- Covers the signal leads where they leave a motor's body, and holds their socket in place.
- Datum: the body's flat top, y = 0; z = 0 is the front of the socket's neck, rearward positive; x from the middle.
- Socket: its neck is 16 mm wide, reaches y = 10.7 and runs from z = 0 to 2.1. Wider shoulders stand before and behind it. It must not pull out with its plug.
- Eight leads rise from the body near z = 20 and bend forward to the socket at y = 8.3.
- Gasket: 1 mm nitrile sheet on the body, to be squeezed by a fifth. The socket stands on it, and it is cut away round the screws.
- Four tapped M3 holes at x = ±11.5, z = 8.6 and 25.1.
- Room: up to y = 23, back to z = 34.5.
- Dry, dusty air; body up to about 90 °C; knocks from tools.
- 6,000 a year.

A thin box with a doorway and four screw seats is a moulding. Glass-filled nylon takes the heat and the knocks, and the part leaves the tool open side down, without slides.

Screws pulling straight on a gasket would squeeze it unevenly. Four feet, 0.8 mm high, stop the hood on the body, so the 1 mm sheet always ends at 0.8 mm. The screws pass through the feet, and their load goes into the body without bending the walls.

The front wall is 1.8 mm thick and drops into the socket's 2.1 mm neck. The shoulders on either side then trap the socket, and it needs no screws. The doorway leaves at least 0.2 mm on each side of the neck. The shoulders cover these gaps only up to y = 7.8. Above that, a slit 0.2 mm wide and 2.9 mm high on each side would let dust in, so a 1 mm bead of silicone sealant is laid down both sides of the neck just before the hood goes on, and fills them. It is a neutral-curing grade, because the acid from the common kind can corrode the socket's contacts. Whoever takes the hood off later cuts the bead and lays a new one.

Inside, there is 10.9 mm of height for the leads to turn forward. The screw heads sit in recesses open to the sides, 4.2 mm above the hood's lower edge, so M3 x 10 screws reach 5 mm into the body. Sides and ends slope, and the top is 21 mm wide.

The model, in OpenSCAD:

```openscad
// Hood. Here y = 0 is its lower edge, 0.8 mm above the body's flat top; x and z are as in the brief.

$fn = 96;
eps = 0.01;

FRAME = 57;
MOULDED_PLAY = 0.2;  // round a moulding that fits into another piece
HOOD_L = 33.5;
HOOD_W = 31;
HOOD_H = 12.7;
HOOD_Y = FRAME / 2 + 0.8;
HOOD_SHOULDER = 4.2;
HOOD_TOP_W = 21;
HOOD_REAR_BEVEL = 4.7;
HOOD_FRONT_BEVEL = 2.2;
HOOD_DRAFT = 1;
HOOD_SCREW_X = 11.5;
HOOD_SCREW_ALONG = [8.6, 25.1];
RECESS_W = 6.6;
HOOD_WALL = 1.8;
HOOD_HOLE = 3.4;
NECK_W = 16;
NECK_H = 9.9;
FOOT_D = 5.6;
FOOT_H = HOOD_Y - FRAME / 2;  // the hood stands on four feet, which set the gasket's squeeze

lean = tan(HOOD_DRAFT);

HOOD_SCREWS = [for (along = HOOD_SCREW_ALONG, side = [-1, 1]) [side * HOOD_SCREW_X, along]];

function mirrored(half) =
    concat(half, [for (i = [len(half) - 1 : -1 : 0]) [-half[i][0], half[i][1]]]);

// The hood's body, or the room that lies so far inside it; it starts at y = -below.
module hood_form(inset = 0, below = 0) {
    half = HOOD_W / 2 - inset;
    rear = HOOD_L - inset;
    top = HOOD_H - inset;
    shoulder = HOOD_SHOULDER - inset / 4;
    rear_knee = HOOD_H - HOOD_REAR_BEVEL - 0.4 * inset;
    front_knee = HOOD_H - HOOD_FRONT_BEVEL - 0.4 * inset;
    intersection() {
        linear_extrude(HOOD_L)
            polygon(mirrored([
                [half, -below],
                [half - shoulder * lean, shoulder],
                [HOOD_TOP_W / 2 - 0.6 * inset, top]
            ]));
        rotate([90, 0, 90])
            linear_extrude(2 * HOOD_W, center = true)
                polygon([
                    [-below, inset],
                    [front_knee, inset + front_knee * lean],
                    [top, HOOD_FRONT_BEVEL + 0.4 * inset],
                    [top, HOOD_L - HOOD_REAR_BEVEL - 0.4 * inset],
                    [rear_knee, rear - rear_knee * lean],
                    [-below, rear]
                ]);
    }
}

// A round-ended slot at each hood screw, open to the side, widening upwards from y.
module recesses(width, y) {
    for (p = HOOD_SCREWS)
        hull()
            for (out = [0, 8])
                translate([p[0] + sign(p[0]) * out, y, p[1]])
                    rotate([-90, 0, 0])
                        cylinder(h = HOOD_H, r1 = width / 2, r2 = width / 2 + HOOD_H * lean);
}

module hood_room() {
    difference() {
        hood_form(HOOD_WALL, eps);
        recesses(RECESS_W + 2 * HOOD_WALL - 0.4, -2 * eps);
    }
    // Doorway for the signal socket's neck; a bead of silicone fills the play at its sides
    translate([0, 0, -1])
        linear_extrude(HOOD_WALL + 1.5)
            polygon(mirrored([
                [NECK_W / 2 + MOULDED_PLAY + 0.15, -eps],
                [NECK_W / 2 + MOULDED_PLAY, NECK_H]
            ]));
}

module feet() {
    for (p = HOOD_SCREWS)
        translate([p[0], -FOOT_H, p[1]])
            rotate([-90, 0, 0])
                cylinder(h = FOOT_H + eps, r1 = FOOT_D / 2 - FOOT_H * lean, r2 = FOOT_D / 2);
}

module screw_holes() {
    depth = HOOD_SHOULDER + FOOT_H;
    for (p = HOOD_SCREWS)
        translate([p[0], -FOOT_H - eps, p[1]])
            rotate([-90, 0, 0])
                cylinder(h = depth + 2 * eps, r1 = HOOD_HOLE / 2 + depth * lean, r2 = HOOD_HOLE / 2);
}

difference() {
    union() {
        difference() {
            hood_form();
            hood_room();
            recesses(RECESS_W, HOOD_SHOULDER);
        }
        feet();
    }
    screw_holes();
}
```
